- This part ties a slope mower's two side plates together at the rear and carries its electrical box. One per machine, 400 a year.
- Datum: the box's underside (z = 0), the line of its bolts (y = 0, rear positive) and the centre line.
- Box: about 16 kg on four M8 bolts at x = 260, 28, −100 and −266.
- Side plates: flat inner faces 578 mm apart, for welding. They are flat down to z = −119. Their rear edge is at y = 37 near the top, but at y = −8 lower down.
- In front, the moving deck comes as near as y = −50.
- Worst load: across a 45 degree slope the lower track takes 1,110 N sideways at the ground, z = −268. This tries to fold the side plates over.
- Wet grass, mud and vibration.

Holding the side plates square matters more than carrying the box, so the part needs depth. I make it a bulkhead from 3 mm S355, laser-cut and folded, because no stock channel has this uneven shape.

The front wall is 114.5 mm deep and ends just above the side plates' bends. If it took the whole side load alone, it would see 1,110 N × 0.211 m = 234 N m. Its section modulus is 3 × 114.5² / 6 = 6,550 mm³, which gives 36 MPa.

The top is 60 mm wide, centred on the box's bolts, with four 9 mm holes. Its rear edge is folded down 32 mm to stiffen the seat. The wall's lower edge has an 18 mm toe, folded rearward against buckling; it ends at y = −12, inside the side plates' edge.

The channel stays open at the rear, so that the nuts can be reached.

The part in CadQuery (millimetres):

```python
"""Rear member. A bulkhead that carries the box and ties the side plates together down to their feet"""

import cadquery as cq

SIDE_T, SIDE_R = 5, 7.5  # side plates, S355: 140 MPa when the lower track holds the machine across a 45 degree slope
DECK_T = 3
CLEAR = {3: 3.4, 4: 4.5, 6: 6.6, 8: 9, 10: 11}  # clearance holes
SIDE_X = 294
FOOT_Z = 136
REAR_MEMBER_W = 60
REAR_MEMBER_LIP = 32
REAR_MEMBER_TOE = 18
BOX_Z = 268
BOX_BOLTS = (260, 28, -100, -266)

half, low = REAR_MEMBER_W / 2, FOOT_Z + SIDE_T + SIDE_R + 5 - BOX_Z
inner = half - DECK_T
outside = [(-half, low), (-half, 0), (half, 0)]
inside = [(-inner, low + DECK_T), (-inner, -DECK_T), (inner, -DECK_T)]

channel = (
    cq.Workplane("YZ")
    .polyline(
        [
            (REAR_MEMBER_TOE - half, low),
            *outside,
            (half, -REAR_MEMBER_LIP),
            (inner, -REAR_MEMBER_LIP),
            *inside[::-1],
            (REAR_MEMBER_TOE - half, low + DECK_T),
        ]
    )
    .close()
    .extrude(SIDE_X - SIDE_T, both=True)
)
for corners, radius in ((outside, 2 * DECK_T), (inside, DECK_T)):
    for y, z in corners:
        channel = channel.edges(cq.selectors.NearestToPointSelector((0, y, z))).fillet(radius)

bolts = (
    cq.Workplane("XY")
    .pushPoints([(x, 0) for x in BOX_BOLTS])
    .circle(CLEAR[8] / 2)
    .extrude(-DECK_T)
)

result = channel.cut(bolts)
```
